Ten small supports join the bumper of a driverless truck to its body, which makes 1,500 a year. The bumper is a round tube of 30 mm diameter with its axis 33 mm above the floor, 20 mm outside an upright steel face at the nose and 23 mm outside one on the flanks; those faces begin 45 mm above the floor, and on the flanks a side panel comes down to 56 mm. One support may have to take the truck's whole push of 2.8 kN, level and at the tube's axis, or a 100 kg person standing on the tube.

Between the tube's crown at 48 mm and the panel at 56 mm there is room for a flat plate lying on the tube. It is cut by laser from 6 mm S355, 30 mm wide and 26 mm long, so it reaches 3 to 6 mm past the tube's axis and can be welded there. The outer corners have a 6 mm radius.

The push acts 18 mm below the plate's middle. That bends it with 2,800 x 18 / 180 = 280 MPa, and the direct force adds 16 MPa, still under the 355 MPa yield with no help from its neighbours. A 5 mm plate would reach 392 MPa in bending and yield. A person's weight gives 1,000 x 23 / 180 = 128 MPa.

The model, in build123d:

```python
"""Bumper tab: x = 0 is the steel face it is welded to, z = 0 its underside, 48 mm above the floor."""

from build123d import *

TAB_W, TAB_L, TAB_T = 30, 26, 6


def outline(corners):
    """A face through corners (x, y) or (x, y, radius)."""
    face = Face(Wire.make_polygon([c[:2] for c in corners]))
    for c in corners:
        if len(c) > 2 and c[2]:
            face = face.fillet_2d(c[2], [face.vertices().sort_by_distance((*c[:2], 0))[0]])
    return face if face.normal_at().Z > 0 else -face


with BuildPart() as tab:
    with BuildSketch():
        add(outline([(0, -TAB_W / 2), (TAB_L, -TAB_W / 2, 6), (TAB_L, TAB_W / 2, 6), (0, TAB_W / 2)]))
    extrude(amount=TAB_T)

result = tab.part
```
